This is the arm of a hatch latch that swings under the frame's lip and holds the lid down. Distances are from the axis of the shaft that carries it.

- Shaft: 3/8-16 thread, 9.525 mm outside, with two flats 7.9 mm apart. The arm must turn with it.
- Two nuts, 14.3 mm across flats, clamp it from both sides.
- Two ways of mounting must be served by the same part. On hatches it points along the shaft's flats, and the lip's edge is 40 mm away. On lockers it points square to the flats, and the edge is 42 mm away.
- Overlap with the lip: at least 5 mm. Nothing may swing beyond 55 mm.
- Load at the lip 100 N, about 46 mm out.
- Bilge air and salt water.
- 20,000 a year.

One flat blank can serve both mountings if it has a flatted hole at each end, turned square to each other. The fitter picks the hole, and the arm reaches 50 mm either way. That overlaps the lip by 10 mm on hatches and 8 mm on lockers.

It is pierced and blanked from 4 mm 316 strip, then tumbled and passivated. The ends are full rounds, 19 mm wide, so there are no corners to catch.

The section through the hole is weakest, with about 9.3 mm of width left. Even with no help from the clamping nuts, the stress there is 100 × 46 / (9.3 × 4² / 6) = 186 MPa, below the usual 205 MPa proof stress of 316. The holes have 0.2 mm of play on the shaft, so the arm slides over the thread to its setting.

CAD program (FreeCAD, mm):

```python
"""Cam bar. Its two holes lie square to each other: on the one at the origin it points square to the shaft's flats, for lockers, on the other along them, for hatches."""

import FreeCAD as App
import Part
from FreeCAD import Vector

INCH = 25.4
SHAFT_D = 3 / 8 * INCH
SHAFT_AF = 7.9
BAR_W, BAR_T, BAR_REACH, BAR_PLAY = 19, 4, 50, 0.2
BAR_SPAN = BAR_REACH - BAR_W / 2  # between its holes


def double_d(diameter, width, height):
    """A round bar between two flats at +-X."""
    flats = Part.makeBox(width, 2 * diameter, height, Vector(-width / 2, -diameter, 0))
    return Part.makeCylinder(diameter / 2, height).common(flats)


hole = double_d(SHAFT_D + BAR_PLAY, SHAFT_AF + BAR_PLAY, BAR_T)

r = BAR_W / 2
outline = Part.Wire([
    Part.LineSegment(Vector(0, -r, 0), Vector(BAR_SPAN, -r, 0)).toShape(),
    Part.Arc(Vector(BAR_SPAN, -r, 0), Vector(BAR_SPAN + r, 0, 0), Vector(BAR_SPAN, r, 0)).toShape(),
    Part.LineSegment(Vector(BAR_SPAN, r, 0), Vector(0, r, 0)).toShape(),
    Part.Arc(Vector(0, r, 0), Vector(-r, 0, 0), Vector(0, -r, 0)).toShape(),
])

bar = Part.Face(outline).extrude(Vector(0, 0, BAR_T))
bar = bar.cut(hole)
bar = bar.cut(hole.rotated(Vector(0, 0, 0), Vector(0, 0, 1), 90).translated(Vector(BAR_SPAN, 0, 0)))

result = bar
Part.show(result)
```
